This part spans the tops of a gripper's two side plates and holds the stop for its opening stroke.
- Datum: centre of its underside; y runs from plate to plate.
- Side plates: pads 10 mm wide, outer faces at y ±14, M4 threads 7.5 mm deep at y ±10. The screws are 10 mm long with low heads, 7 mm wide and 2.8 mm high.
- Stop: an M6 set screw on the centre line, reset by the user and locked from above by a nut 10 mm across flats on a 10 mm washer.
- A crosshead strikes the screw from below at every opening, with 251 N from the air at 8 bar.
- Shut fingers stand 7.3 mm from the centre line on both sides.
- 800 a year.

The stop thread is struck at every opening and turned by users, so I choose steel: C45, milled as a plain block and nickel-plated against rust.

It is 10 × 28 × 7 mm. The width matches the pads and leaves 2.3 mm to the shut fingers. The length ends flush with the side plates.

The M6 thread runs through the full 7 mm. Beside it 4 mm of width remain. As a beam on screws 20 mm apart, the middle sees 251 × 20 / 4 = 1,255 N·mm, and a section of 4 × 7 mm gives 38 MPa.

The two screw heads sit in counterbores 3.2 mm deep, 0.4 mm below the top. That leaves 3.8 mm under each head and 6.2 mm of screw in the side plate. The counterbores end 3.4 mm from the stop thread, and the top face between them stays flat for washer and nut.

CAD program (build123d, mm):

```python
"""Bridge."""

from build123d import *

MOUTH, THREAD_MOUTH = 0.2, 0.1  # chamfers of the block's edges and of the tapped hole
BODY_D = 28
BRIDGE_W, BRIDGE_H, BRIDGE_SCREW_Y, BRIDGE_SINK = 10, 7, 10, 3.2
SCREW_HOLE, SCREW_SINK_D = 4.5, 7.2
STOP_M = 6
DOWN = (Align.CENTER, Align.CENTER, Align.MAX)


def lead_in(d, lead):
    Cone(d / 2 - lead, d / 2 + lead, 2 * lead, align=DOWN, mode=Mode.SUBTRACT)


def chamfered(d, depth, lead=MOUTH):
    """A flat-bottomed or through hole with a lead-in at its mouth."""
    Cylinder(d / 2, depth, align=DOWN, mode=Mode.SUBTRACT)
    lead_in(d, lead)


with BuildPart() as bridge:
    with BuildSketch() as plan:
        Rectangle(BRIDGE_W, BODY_D)
        chamfer(plan.vertices(), MOUTH)
    extrude(amount=BRIDGE_H)
    chamfer(bridge.edges().group_by(Axis.Z)[-1], MOUTH)
    with Locations((0, 0, BRIDGE_H)):
        chamfered(STOP_M, BRIDGE_H, THREAD_MOUTH)
        with GridLocations(0, 2 * BRIDGE_SCREW_Y, 1, 2):
            CounterBoreHole(SCREW_HOLE / 2, SCREW_SINK_D / 2, BRIDGE_SINK)

result = bridge.part
```
